- Joins one end of a moving bridge to its guide and its drive belt. Datum: the guide rail's middle, at the top of the carriages.
- Below: two carriages, each 77.5 long, with four M5 threads on 36 (along) x 32. Their spacing is free.
- Above: an upright of 40 x 120 profile, long side along the rail, with three M8 threads at 40 pitch.
- A toothed belt runs 42 outward. Its two ends lie in 40 x 40 clamps under this part, centred 30 either side of the middle. Each takes four M4 screws on 32 x 20 (along), and one clamp must move 10 each way.
- A switch 23 to 38 inward looks up to sense the part.
- End buffers must meet this part before the carriages.
- Belt force: 550 N peak. Two a year.

Three neighbours bolt to two parallel faces, so this is a laser-cut plate, 12 mm thick, with the holes drilled in a jig.

The upright's three M8 screws are countersunk from below. The carriages sit 174 mm apart; their nearest screws are then 69 mm from the middle, and the heads clear the upright's end by about 5 mm. At that spacing the belt's offset, 550 N x 42 mm, puts only 133 N sideways on each carriage.

The plate is 264 mm long, 6 mm past each carriage, so the buffers meet the plate. It reaches 35 mm inward over most of the switch and 68 mm outward over the belt.

One clamp has four round holes. The other has two milled slots with end centres 40 mm apart, which give the 10 mm each way.

The part in CadQuery (millimetres):

```python
"""Saddle. The plate under a bridge upright; x points outward from the rail's middle."""

import cadquery as cq

SIDES = (-1, 1)
CLEAR = {4: 4.5, 5: 5.5, 8: 9}
SUNK_HEAD = 2.24  # ISO 10642, times the thread
CELL = 40
FRAME_W = 1760
INNER_X = FRAME_W / 2 - 2 * CELL
TIMING_X = 862
BRIDGE_GUIDE_HOLES = (36, 32)  # size 20
GUIDE_X = INNER_X + CELL / 2
CARRIAGE_Y, SADDLE_XS, SADDLE_L, SADDLE_T = 87, (-35, 68), 264, 12
CLAMP_HOLES = (32, 20)
CLAMP_Y = 30
TAKE_UP = 10
TRIO = (-CELL, 0, CELL)


def carriage_screws():
    along, across = BRIDGE_GUIDE_HOLES
    return [(u * across / 2, s * CARRIAGE_Y + v * along / 2) for s in SIDES for u in SIDES for v in SIDES]


saddle = (
    cq.Workplane("XY")
    .center(sum(SADDLE_XS) / 2, 0)
    .rect(SADDLE_XS[1] - SADDLE_XS[0], SADDLE_L)
    .extrude(SADDLE_T)
    .edges("|Z")
    .fillet(3)
)

saddle = (
    saddle.faces("<Z")
    .workplane(origin=(0, 0, 0))
    .pushPoints([(0, v) for v in TRIO])
    .cskHole(CLEAR[8], SUNK_HEAD * 8, 90)
)

saddle = (
    saddle.faces(">Z")
    .workplane(origin=(0, 0, 0))
    .pushPoints(carriage_screws())
    .hole(CLEAR[5])
    .center(TIMING_X - GUIDE_X, -CLAMP_Y)
    .rarray(*CLAMP_HOLES, 2, 2)
    .hole(CLEAR[4])
    .center(0, 2 * CLAMP_Y)
    .pushPoints([(s * CLAMP_HOLES[0] / 2, 0) for s in SIDES])
    .slot2D(CLAMP_HOLES[1] + 2 * TAKE_UP + CLEAR[4], CLEAR[4], 90)
    .cutBlind(-SADDLE_T)
)

result = saddle
```
